The floor of a drone's battery bay carries two 2 kg packs on top, centred at y = ±34, and up to 5 kg of cargo below, at up to three times their weight. From the bay's centre, x aft, it hangs by M4 screws at (±55, ±111.35) and takes the cargo's M4 screws at (±40, ±82); the bay's uprights need M4 screws at (±76, ±103), (-112, ±40) and (99, ±89.5), and its 2 mm walls have 16 mm tabs at (±30, ±96) and (-105, ±70). Two power sockets with 10.4 x 21 mm bodies sit at (130, ±28), each with M3 screws 15.5 mm either side of its centre. It works outdoors, and we need 200 a year.

Everything here meets one flat plane, so I cut the part by laser from 2 mm 6061 and anodise it. Cargo and rail screws get 5.4 mm holes for pressed-in nuts, because 2 mm is too thin for a good thread. An M4 press-in nut needs about 6.9 mm from its centre to the plate's edge: at 6 mm the edge can bulge and the nut can spin. So the side edges run 7 mm outside the rail screws. There they reach 0.3 mm over the rounded roots of the rail clamps' ears, so I have the lower side edges broken by 0.5 mm before anodising.

I check it as a beam between the rail screws. At three times weight, each side carries 74 N of cargo 29 mm from its support and 59 N of pack 77 mm from it, 6.7 N m together. Four windows of 40 x 44 mm save weight and leave 146 mm of width, with a section modulus of 97 mm³. That gives 69 MPa, even without help from the walls.

The main outline is 226 x 237 mm. A tail 101 mm wide runs aft to x = 141 and carries the sockets outside the bay, where a hand can reach the plugs. The tab slots are 0.4 mm larger than the tabs, so the walls drop in.

CAD program (CadQuery, mm):

```python
"""Bay tray."""

import math
import cadquery as cq

CLEAR = {3: 3.4, 4: 4.5}
CLINCH = {3: (4.2, 6.3, 1.5), 4: (5.4, 7.9, 2)}  # shank, body, height
PLATE_T = 2
RAIL_CLAMP = (15.1, 20, 14, 4, 23, 17, 4)
LEG_R = 154
KNEE_Z = 434
SPLAY_X = 26
SPLAY_Y = 26.5
RAIL_Z = 331
LEG_X = LEG_R * math.cos(math.radians(30))
LEG_Y = LEG_R * math.sin(math.radians(30))
BAY_L = 212
BAY_W = 194
PANEL_T = 2
RAIL_CLAMP_X = 55
POSTS = [(sx * 76, sy * (BAY_W / 2 + 6)) for sx in (1, -1) for sy in (1, -1)] + [(-BAY_L / 2 - 6, sy * 40) for sy in (1, -1)]
JAMB = 10
JAMBS = [(BAY_L / 2 - PANEL_T - JAMB / 2, sy * (BAY_W / 2 - PANEL_T - JAMB / 2 - 0.5)) for sy in (1, -1)]
TAB_L, SIDE_TAB_X, FRONT_TAB_Y, TAB_PLAY = 16, 30, 70, 0.4
PACK_Y = 34.2
PLUG_X = 130
PLUG_Y = 28
PLUG = (10.4, 21, 22)
PLUG_EARS = 31
PAYLOAD_NUTS = [(sx * 40, sy * 82) for sx in (1, -1) for sy in (1, -1)]  # M4, beside the packs


def leg_point(z, sx=1, sy=1):
    """The axis of a leg's slanted run at height z."""
    return cq.Vector(
        sx * (LEG_X + (KNEE_Z - z) * math.tan(math.radians(SPLAY_X))),
        sy * (LEG_Y + (KNEE_Z - z) * math.tan(math.radians(SPLAY_Y))),
        z,
    )


RAIL_Y = leg_point(RAIL_Z).y
TRAY_SCREWS = [(sx * RAIL_CLAMP_X, sy * (RAIL_Y - RAIL_CLAMP[5])) for sx in (1, -1) for sy in (1, -1)]


def rounded_plates(points, length, width, radius, t):
    return cq.Workplane("XY").pushPoints(points).rect(length, width).extrude(t).edges("|Z").fillet(radius)


def bay_tray(t):
    plugs = [(PLUG_X, s * PLUG_Y) for s in (1, -1)]
    ears = [(x, y + s * PLUG_EARS / 2) for x, y in plugs for s in (1, -1)]
    packs = [(sx * 70, sy * PACK_Y) for sx in (1, -1) for sy in (1, -1)]

    # a pressed-in M4 nut needs 6.9 to the edge; the lower side edges are broken by 0.5 to clear the rail clamps
    tray = rounded_plates([(-6, 0)], BAY_L + 14, 2 * (TRAY_SCREWS[0][1] + 7), 12, t)
    tray = tray.union(rounded_plates([(PLUG_X - 12, 0)], 46, 2 * PLUG_Y + PLUG_EARS + 14, 8, t))
    tray = tray.cut(rounded_plates(packs, 40, 44, 8, t))

    return (
        tray.faces(">Z")
        .workplane(origin=(0, 0, 0))
        # tab slots
        .rarray(2 * SIDE_TAB_X, BAY_W - PANEL_T, 2, 2)
        .rect(TAB_L + TAB_PLAY, PANEL_T + TAB_PLAY)
        .cutThruAll()
        .pushPoints([(PANEL_T / 2 - BAY_L / 2, s * FRONT_TAB_Y) for s in (1, -1)])
        .rect(PANEL_T + TAB_PLAY, TAB_L + TAB_PLAY)
        .cutThruAll()
        # screws and nuts
        .pushPoints(POSTS + JAMBS)
        .hole(CLEAR[4])
        .pushPoints(TRAY_SCREWS + PAYLOAD_NUTS)
        .hole(CLINCH[4][0])
        # plugs
        .pushPoints(ears)
        .hole(CLEAR[3])
        .pushPoints(plugs)
        .rect(PLUG[0] + 0.4, PLUG[1] + 0.4)
        .cutThruAll()
    )


result = bay_tray(PLATE_T)
```
